Please design the flag that tells a 4 mm inductive switch where a gripper jaw is. One jaw must signal the end of its opening, another the end of its closing; I'd like one part for both, so 3,000 a year.

The jaw moves 6 mm outward. With it closed, measured from the gripper's axis, the groove for the flag runs from 15.5 to the jaw's open end at 32. It is a 60° dovetail, 12 wide at its roof and 3.4 deep, with R4 corners at the inner end. The switch stands fixed at 28 and looks at the groove's open side, level with the bottom of the groove. An M2 screw comes through the roof at 28 and presses the flag toward the switch. There is no load beyond that screw and the jaw's jolts.

The switch needs steel that is near in one position and far in the other. So the flag is a dovetail strip 12.5 long, with a block 5 long and 3 thick at one end and 1.4 of thickness elsewhere. Sitting 0.1 below the roof, the block passes 0.3 from the switch and the strip 1.9.

With the block inward, from 19.5 to 24.5, it reaches the switch's centre in the last 2.5 mm of opening. Turned end for end and set 1.5 in, the block lies from 25.5 to 30.5 and covers the centre in the last 2.5 mm of closing.

Turned that way, the thin end reaches 18, where the groove's corners are round. Its last 2.5 mm is therefore only 10 wide. The 60° flanks take the screw's push, and the top is trimmed to 11.4.

Free-cutting steel 11SMnPb30 is magnetic and mills cleanly from flat bar. It is blackened.

The model, in CadQuery:

```python
"""Switch cam. A dovetail strip along +x, with the block that the switch sees at x = 0 and a narrow tongue at its other end; z = 0 faces the dovetail's roof."""

from math import radians, tan
import cadquery as cq

DOVETAIL_W = 12
DOVETAIL_ROOF = 9.9
DOVETAIL_ANGLE = 60
TONGUE_W, TONGUE_T = 10, 1.4
CAM_L, CAM_BLOCK_L, TONGUE_L, CAM_W, CAM_T, CAM_LIFT = 12.5, 5, 2.5, 11.4, 3, 0.1
PAST = 40  # a cut that runs right out of the piece


def dovetail_half(depth):
    """Half the dovetail's width at this depth behind the gripper's front face; the groove's roof lies 9.9 behind that face."""
    return DOVETAIL_W / 2 - (depth - DOVETAIL_ROOF) / tan(radians(DOVETAIL_ANGLE))


top, lean = DOVETAIL_ROOF + CAM_LIFT, tan(radians(90 - DOVETAIL_ANGLE))
cam = cq.Workplane("YZ")
for length, half, thick in ((CAM_BLOCK_L, dovetail_half(top), CAM_T), (CAM_L - TONGUE_L, dovetail_half(top), TONGUE_T), (CAM_L, TONGUE_W / 2, TONGUE_T)):
    cam = (
        cam.polyline([(-half, 0), (thick * lean - half, -thick), (half - thick * lean, -thick), (half, 0)])
        .close()
        .extrude(length)
    )

result = cam.intersect(cq.Workplane("XY").box(PAST, CAM_W, PAST))
```
